- Sits on each end of a walking robot's crankshaft and drives one rear leg and one front leg. The same piece should serve left and right; 4 a year.
- Shaft: 3.96 mm, with a flat 1.5 mm from its axis. It must come off for service.
- Rear leg: turns on a 3 mm ground steel pin fixed here, 6 mm from the shaft axis.
- Front leg: a brass rod, 2 mm thick, whose 16 mm eye runs on this piece. The eye's centre lies 4 mm from the shaft axis and 60° behind the pin; the two sides mirror each other.
- Along the shaft from the bearing's face: rod at 4.3 to 6.3 mm, leg from 6.5 mm.
- Worst load: 0.25 N m, or 42 N on the pin, 9 mm beyond this piece.
- 45 rpm, dry, indoors.

The rod's eye is large enough to surround the shaft, so the crank itself becomes the eccentric: a 15.9 mm rim, 2.3 mm wide, with the shaft's bore 4 mm off centre. A 17 mm disc, 4 mm thick, keeps the rod from moving inward.

Both sides share one piece because it has two pin holes, 60° to either side of the rim's centre as seen from the shaft. Each side uses the hole that leads.

The holes are 2.98 mm for a press on the 3 mm pin and run the full 6.3 mm. With 42 N acting 9 mm outside, the seat sees about 28 MPa at its ends. That would loosen in nylon; 7075-T6 holds it. Wear of the rim by the brass rod is to be tested.

The disc is turned from 18 mm bar, then bored off centre in a jig. An M2.5 set screw comes in through the thick side and bears on the shaft's flat, so the crank comes off again.

CAD program (CadQuery, mm):

```python
"""Crank. A disc whose rim is the side rod's eccentric. The shaft lies on -x and the set screw comes from +x; each side's pin takes the hole that leads the rim.
z = 0 is the inner face, 0.1 mm outside the bearing's face; +z points outward along the shaft."""

import math
import cadquery as cq

THROW = 6
ROD_THROW, ROD_LAG = 4, 60  # each side rod rides on its crank's rim, which lags the pin so far that diagonal feet push and return together
BUSH_BORE = 4
SHAFT_FLAT = 1.5
SET_SCREW = (2.5, 6)
SET_SCREW_RELIEF = 2.6
CRANK_THICK = 4
CRANK_D = 17
CRANK_RIM = (15.9, 2.3)
SET_SCREW_Z = 2.1
PIN_SEAT = 2.98
EASE = 0.2


def sin(degrees):
    return math.sin(math.radians(degrees))


def cos(degrees):
    return math.cos(math.radians(degrees))


SET_SCREW_X = SHAFT_FLAT + SET_SCREW[1] - ROD_THROW  # its outer end, in the crank
CRANK_HOLES = [(THROW * cos(ROD_LAG) - ROD_THROW, s * THROW * sin(ROD_LAG)) for s in (1, -1)]

set_screw = (
    cq.Workplane("YZ", origin=(-ROD_THROW, 0, SET_SCREW_Z))
    .circle(SET_SCREW[0] / 2)  # M2.5
    .extrude(CRANK_D)
)
relief = (
    cq.Workplane("YZ", origin=(SET_SCREW_X, 0, SET_SCREW_Z))
    .circle(SET_SCREW_RELIEF / 2)
    .extrude(CRANK_D)
)

result = (
    cq.Workplane("XY")
    .circle(CRANK_D / 2)
    .extrude(CRANK_THICK)
    .faces(">Z")
    .workplane(origin=(0, 0, 0))
    .circle(CRANK_RIM[0] / 2)
    .extrude(CRANK_RIM[1])
    .faces(">Z")
    .edges()
    .chamfer(0.2)
    .faces("<Z")
    .workplane(origin=(-ROD_THROW, 0, 0))
    .cskHole(BUSH_BORE, BUSH_BORE + 2 * EASE, 90)
    .faces(">Z")
    .workplane(origin=(0, 0, 0))
    .pushPoints(CRANK_HOLES)
    .cskHole(PIN_SEAT, PIN_SEAT + 2 * EASE, 90)
    .cut(set_screw)
    .cut(relief)
)
```
